This piece keeps a rover's swing arm from wandering along its pivot shaft. One sits on each side of every arm.

- Shaft: 19.95 mm diameter, tempered steel.
- From the fixed wall on one side to the flange of the arm's plastic bush is 32 mm; the other side of the arm is the same.
- The bush flange is 30 mm across and rubs on this piece as the arm swings.
- The arm's total side float must be 0.2 to 0.6 mm.
- Side load: 325 N as the rover turns on the spot.
- It must stay put on the shaft, and come off for service with a hand tool.
- Outdoors, in mud and rain. 80 a year.

At 31.8 mm long, the collar leaves 0.2 mm on each side of the arm, 0.4 mm in all. It fills the space to the wall, so the 325 N pass through it in compression and not through its fixing.

That makes the fixing light work: one M6 set screw at mid-length, loosened with a hex key. The outside is 36 mm and the bore 20, which leaves an 8 mm wall. An M6 × 8 screw fits in it whole, and the end face covers the 30 mm bush flange.

Aluminium 6061 is enough for a spacer and doesn't rust. It is turned from bar, parted off and faced to length, since the length sets the float. Small chamfers at the bore help it on to the shaft. Both ends are alike, so it can't be fitted the wrong way round.

CAD program (FreeCAD, mm):

```python
"""Pivot collar."""

import FreeCAD as App
import Part
from FreeCAD import Vector

LEAD = 0.5  # lead-in chamfer on turned ends and bores
SHAFT_D = 20
COLLAR_D, COLLAR_L = 36, 31.8


def drill(shape, d, depth):
    """Radial hole from the axis out through the +x side, at mid length."""
    tool = Part.makeCylinder(d / 2, depth, Vector(0, 0, COLLAR_L / 2), Vector(1, 0, 0))
    return shape.cut(tool)


collar = Part.makeCylinder(COLLAR_D / 2, COLLAR_L).cut(Part.makeCylinder(SHAFT_D / 2, COLLAR_L))
rims = [e for e in collar.Edges if isinstance(e.Curve, Part.Circle)]
collar = collar.makeChamfer(LEAD, rims)
collar = drill(collar, 6, COLLAR_D / 2 + 1)

result = collar
Part.show(result)
```
